In a power-off brake, springs press this disc against a friction lining, and a magnet pulls it back by 0.15 mm.

- Magnet: inner pole 22 mm across, outer pole from 40 to 52 mm. Gap with the magnet off: 0.2 mm. The pull must clearly exceed the springs.
- Six springs of 16 N, 3.8 mm across, push on it on a 46 mm circle, at every 60 degrees from 0.
- The lining rubs on the other side, between 33 and 41 mm across, with up to 0.71 N m.
- Three 5 mm posts, centred 23.5 mm from the axis at 30, 150 and 270 degrees, guide it and stop it from turning. They are fitted after the springs have been compressed.
- To compress the springs, a fitter pulls the disc to the magnet with an M4 screw on the axis.
- Surrounding room: 53 mm across.
- One per brake, 12,000 a year.

All the magnet's flux crosses this disc, so its thickness limits the pull. At the edge of the inner pole, 2.8 mm gives 2π x 11 x 2.8 = 194 mm². Mild steel at about 1.7 T carries 0.33 mWb there, which makes about 180 N at the poles against 96 N of springs.

DC01 is soft enough magnetically, and it blanks cleanly. The disc is pierced and blanked, then ground on both faces because its thickness is part of the brake's gap. Blackening slows rust.

It is 52 mm across, to cover the outer pole. Each post needs 5.2 mm with play, and a hole of that size would break through the rim. So there are open slots, and the posts slide in from outside once the springs are compressed. Their mouths are rounded by 1.5 mm to lead the posts in. An M4 thread in the middle takes the fitter's screw.

The part in CadQuery (millimetres):

```python
"""Armature."""

import math

import cadquery as cq

BRAKE_D = 52
BRAKE_PCD = 47
BRAKE_ANGLES = (30, 150, 270)
ARMATURE_T = 2.8
M4 = 4
POST_D = 5
POST_PLAY = 0.2


def slotted_disc(width, radius):
    """The armature's outline: a disc with an open slot for each post."""
    slots = (
        cq.Workplane("XY")
        .polarArray(BRAKE_PCD / 2 + POST_D, BRAKE_ANGLES[0], 360, len(BRAKE_ANGLES))
        .slot2D(2 * POST_D + width, width)
        .extrude(ARMATURE_T)
    )
    return (
        cq.Workplane("XY")
        .circle(BRAKE_D / 2)
        .circle(M4 / 2)
        .extrude(ARMATURE_T)
        .cut(slots)
        .edges("|Z")
        .filter(lambda e: math.hypot(e.Center().x, e.Center().y) > BRAKE_D / 2 - 0.01 and abs(e.Center().y) > 1)
        .fillet(radius)
    )


def armature():
    """Its slots guide it on the posts."""
    return slotted_disc(POST_D + POST_PLAY, 1.5)


result = armature()
```
